In a rover's gripper an M8 screw, turned by a motor of 1.3 N m, moves this part 9 mm along its axis to open and close two fingers; one is needed a year. Measured from the screw's axis, 4 mm pins at ±12 mm join it to a pair of links on each side, whose inner faces are 13.9 mm apart, and two flat cheeks 20.6 mm apart lie above and below to keep it from turning. With the fingers shut, screw heads lie 16 mm behind its middle, and a fixed stop 16 mm in front must end the stroke. The pull is 1,550 N, with peaks of 2,400 N, in dusty air.

The part slides on a steel screw under load, so it is phosphor bronze, milled from the solid.

It is 14 mm long. That puts its front 7 mm from the middle and ends the stroke after 9 mm. It also gives 11 turns of thread, on which 2,400 N makes about 14 MPa.

The cross-section is a bar 36 mm wide and 13.6 mm thick, which fits between the links with 0.15 mm on each side. In the middle, a rib 8.4 mm wide rises above and below to 20.5 mm overall. The ribs slide between the cheeks with 0.05 mm of play on each side, and take the screw's torque: their edges bear once the nut has turned 0.8°. With 0.15 mm of play they would bear only at 2.5°, but the ends of the pins, which are 20 mm long, meet the cheeks at 1.3° and would scrape them with about 50 N each. The cheeks are nylon and their gap can be 0.2 mm out, which would jam the nut or let the pins touch first. So each rib is milled to end 0.05 mm short of its own cheek, whose distance from the screw's axis is measured in the finished palm with the motor, the fingers' pivots and the stop bolted in, as their bolts draw on the cheeks. The pins are pressed in midway between the ribs' outer faces, and an end that lies less than 0.2 mm below its face is ground back to that, so that the ribs bear first in a tight gap too. Small hollows of 2.5 mm radius lead from the bar into the ribs.

The pins are pressed into reamed holes of 3.98 mm. Each carries up to 1,200 N, or 22 MPa on the bronze, and 6 mm of metal remains between pin and screw.

CAD program (CadQuery, mm):

```python
"""Drive nut. Its ribs slide between the palm's cheeks; z is the screw's axis."""

import cadquery as cq

PRESS = 0.02  # off a hole that takes a dowel, a bush or a bearing's outer ring
FINGER_THICK = 20
FINGER_PLAY = 0.3
EAR_THICK = 13.6
FINGER_EAR = (312, 12)
FINGER_PIN = 4
NUT_LENGTH = 14
NUT_WIDTH = 36
NUT_RIB = 8.4
RIB_PLAY = 0.05  # between each rib and its own cheek; the ribs are milled to suit the finished palm, and bear before the pins' ends do

high = FINGER_THICK / 2 + FINGER_PLAY - RIB_PLAY

part = (
    cq.Workplane("XY")
    .box(NUT_WIDTH, EAR_THICK, NUT_LENGTH)
    .union(cq.Workplane("XY").box(NUT_RIB, 2 * high, NUT_LENGTH))
)
part = part.edges("|Z and (not (<X or >X or <Y or >Y))").fillet(2.5)
part = part.edges("|Z and (<X or >X)").fillet(1)
part = part.edges("|Z and (<Y or >Y)").fillet(0.5)

bore = cq.Workplane("XY").circle(8 / 2).extrude(NUT_LENGTH, both=True)
pins = (
    cq.Workplane("XZ")
    .pushPoints([(s * FINGER_EAR[1], 0) for s in (-1, 1)])
    .circle((FINGER_PIN - PRESS) / 2)
    .extrude(EAR_THICK, both=True)
)

result = part.cut(bore).cut(pins)
```
